Two metal contacts tell the robot whether it is under water. Each passes through the plastic lid of a dry box and must conduct, seal and stay put. Datum: the top of the lid's boss, z up into the water. The boss is 10.7 mm across. Its hole is 4.2 mm and ends at z −6. The top 2.5 mm is a gland of 6.4 mm bore for a 4 × 1.5 mm O-ring, with a mouth that flares to 7.1 mm. Inside the box an M3 ring terminal, 0.8 mm thick, lies against the lid, followed by an M3 lock nut 4 mm high. A hand tool must hold the contact from above while the nut is tightened. Chlorinated or salted water at 0.2 bar; the current is tiny. We need 60,000 a year.

At 60,000 a year a small headed pin is cheaper formed than turned, and 316 stainless withstands chlorine and salt. The head is 8.5 mm across, so it covers the gland's 7.1 mm mouth and lands on solid plastic. It is 2.4 mm high, with a hexagon socket of 2.5 mm for the key.

The shank is 4 mm where the O-ring sits, then tapers between 3.5 and 5 mm below the head to a 3 mm tail. The taper leads the pin into the ring without cutting it. Once the pin is home, the M3 thread lies clear below the seal, but on its way in it passes through the ring, which the gland squeezes to a bore of at most 6.4 − 2 × 1.5 = 3.4 mm. That leaves 0.2 mm a side at best, so the ring is greased and the pin goes in straight. Terminal and nut end at z −10.8. The pin reaches 13 mm below its head, so the lock nut's insert is fully engaged. The thread is rolled and the pin passivated.

The part in OpenSCAD (millimetres):

```openscad
// Electrode. Its origin is under the head; the tail has an M3 thread.

$fn = 96;
eps = 0.01;

STEM = 4;
PROBE_HEAD = [8.5, 2.4];    // diameter, height
PROBE_SOCKET = [2.5, 1.6];  // across flats, depth
PROBE_SHANK = 5;
PROBE_TAPER = 1.5;
PROBE_LENGTH = 13;

d = PROBE_HEAD[0];
high = PROBE_HEAD[1];
r = STEM / 2;

// A solid of revolution about z through the points (r, z).
module turned(points) {
    rotate_extrude() polygon(points);
}

difference() {
    turned([
        [0, high],
        [d / 2 - 0.4, high],
        [d / 2, high - 0.4],
        [d / 2, 0],
        [r, 0],
        [r, PROBE_TAPER - PROBE_SHANK],
        [1.5, -PROBE_SHANK],
        [1.5, -PROBE_LENGTH],
        [0, -PROBE_LENGTH]
    ]);

    // hex socket
    translate([0, 0, high - PROBE_SOCKET[1]])
        cylinder(r = PROBE_SOCKET[0] / 2 / cos(30), h = PROBE_SOCKET[1] + eps, $fn = 6);
}
```
